A carrier robot has a towing hitch at its nose. On top of it, a parked power plug and two lashing eyes need a common seat. Positions are from the robot's middle (x) and forward from the hitch's upright wall (y).

- Rests on a level surface: a tube roof 60 mm wide to y 55, flanked by blocks that reach x ±74 and y 45.
- M6 threads in the roof at (0, 12) and (0, 44). The second also holds a round plug holder, 42 mm across, which needs support over its whole base.
- M10 threads in the blocks at (±58, 28) for eye bolts with 25 mm shoulders. The blocks take the lashing pull.
- Must come off with hand tools.
- Mud, rain, and hands on its edges.
- 100 a year.

The plug holder reaches y 65, but the tube under it ends at 55. So I need a plate that carries the holder past the tube's end, and it can run under both eyes as well. I cut it from 5 mm S355 by laser. It is flat, so 100 a year need no tool.

It runs from y 3, just clear of the wall, to y 70, which puts metal under the whole holder. At x ±78 it leaves 20 mm from each eye's centre to the edge, and the shoulder needs 12.5. The front corners are cut back obliquely, since nothing stands there, and every corner is rounded.

Two 6.6 mm and two 11 mm holes clear the screws and eye bolts. The bolts clamp the plate, while their threads pull on the blocks below. Tumbling takes the sharp edges off for hands, and zinc plating protects the steel in mud and rain.

CAD program (FreeCAD, mm):

```python
"""Plug rest. The hitch's wall is at y = 0 and forward is -y; the underside lies on z = 0."""

import FreeCAD as App
import Part
from FreeCAD import Vector

CLEAR = {3: 3.4, 4: 4.5, 5: 5.5, 6: 6.6, 8: 9, 10: 11, 12: 13.5, 16: 17.5}
REST_T, REST_SCREWS, REST_EYES = 5, [(0, -12), (0, -44)], [(-58, -28), (58, -28)]  # lashing eyes, not for lifting
PLUG_REST = [(-78, -3, 8), (-78, -48, 12), (-30, -70, 12), (30, -70, 12), (78, -48, 12), (78, -3, 8)]


points = [Vector(x, y, 0) for x, y, radius in PLUG_REST]
rest = Part.Face(Part.makePolygon(points + points[:1])).extrude(Vector(0, 0, REST_T))
for x, y, radius in PLUG_REST:
    middle = Vector(x, y, REST_T / 2)
    corner = [e for e in rest.Edges if e.CenterOfMass.distanceToPoint(middle) < 0.01]
    rest = rest.makeFillet(radius, corner)

for x, y in REST_SCREWS:
    rest = rest.cut(Part.makeCylinder(CLEAR[6] / 2, REST_T + 2, Vector(x, y, -1)))
for x, y in REST_EYES:
    rest = rest.cut(Part.makeCylinder(CLEAR[10] / 2, REST_T + 2, Vector(x, y, -1)))

result = rest
Part.show(result)
```
